The cargo lid is a shutter that lies flat over the bay and curls down at the front. Thirteen equal slats, 3,900 a year, make up about 470 mm of its length.

The slats' ends run in a channel on each side. The side walls are 508 mm apart, and the plastic guides stand 8 mm in from them. The channel is 13 mm high, and at the front it turns down through 90° between radii of 53 and 66 mm. Slats must hinge to each other without loose pins and slide together from the side.

Someone will lean a hand on the middle with 100 N. Rain falls on it and a thin sponge strip will seal each joint, so leave it a seat. Painted, outdoors all year.

A constant section with its own hinge, about 2 km of it a year, is a job for extrusion: 6063-T6, sawn to 506.4 mm. That leaves 0.8 mm at each wall and 7.2 mm of lap on each guide.

The curve sets the pitch. The hinges run 4 mm above the inner guide, on a 57 mm radius. At a 36 mm pitch the middle of a slat dips to 54.1 mm, and its underside, 0.7 mm lower, clears the 53 mm guide by 0.4 mm. A 40 mm pitch would scrape. Each hinge then folds 37°; the hook's mouth allows 42°.

The hinge is a 4 mm bead in a hook bored 4.4 mm. Between them the slat is a closed box 8.7 mm high with 1.2 mm skins. Under 100 N at mid-span, one slat alone sees about 55 MPa and bends about 2.5 mm. A sloping flank beside each bead seats the sponge strip.

The model, in CadQuery:

```python
"""Slat."""

import cadquery as cq

SLAT_PITCH = 36
SLAT_X = 253.2
SLAT_R = 4
SLAT_TOP, SLAT_NECK, SLAT_WALL = 8, 0.7, 1.2  # a slat is a closed box from its neck up
SLAT_RAMP = ((-4.6, SLAT_NECK), (-8.8, SLAT_TOP))
SIDE = "YZ"  # sketches in (y, z); its normal is +x


def prism(points):
    """A closed outline in (y, z), extruded over the slat's whole length."""
    return cq.Workplane(SIDE).polyline(points).close().extrude(SLAT_X, both=True)


def knuckle(y):
    """The hook in which the next slat's bead turns."""
    ring = cq.Workplane(SIDE).moveTo(y, 0).circle(SLAT_R).extrude(SLAT_X, both=True)
    bore = cq.Workplane(SIDE).moveTo(y, 0).circle(2.2).extrude(SLAT_X, both=True)
    mouth = prism([(y, 0), (y - 6, 3), (y - 6, -6), (y - 3.2, -5.6)])
    return ring.cut(bore).cut(mouth)


def make_slat():
    """The underside stays above the inner guide's crown in the bend."""
    (_, (crest, top)), t, back = SLAT_RAMP, SLAT_WALL, 2.6 - SLAT_PITCH
    bead = cq.Workplane(SIDE).circle(2).extrude(SLAT_X, both=True)
    body = (
        prism([(0, SLAT_NECK), SLAT_RAMP[0], (crest, top), (back, top), (back, -SLAT_NECK), (0, -SLAT_NECK)])
        .edges("|X").edges(">Z").fillet(1.5)
    )
    cavity = (
        prism([(crest + 2.9, t - SLAT_NECK), (crest - 0.7, top - t), (back + 1.5, top - t), (back + 1.5, t - SLAT_NECK)])
        .edges("|X").fillet(0.6)
    )
    return body.union(bead).cut(cavity).union(knuckle(-SLAT_PITCH))


slat = make_slat()

result = slat
```
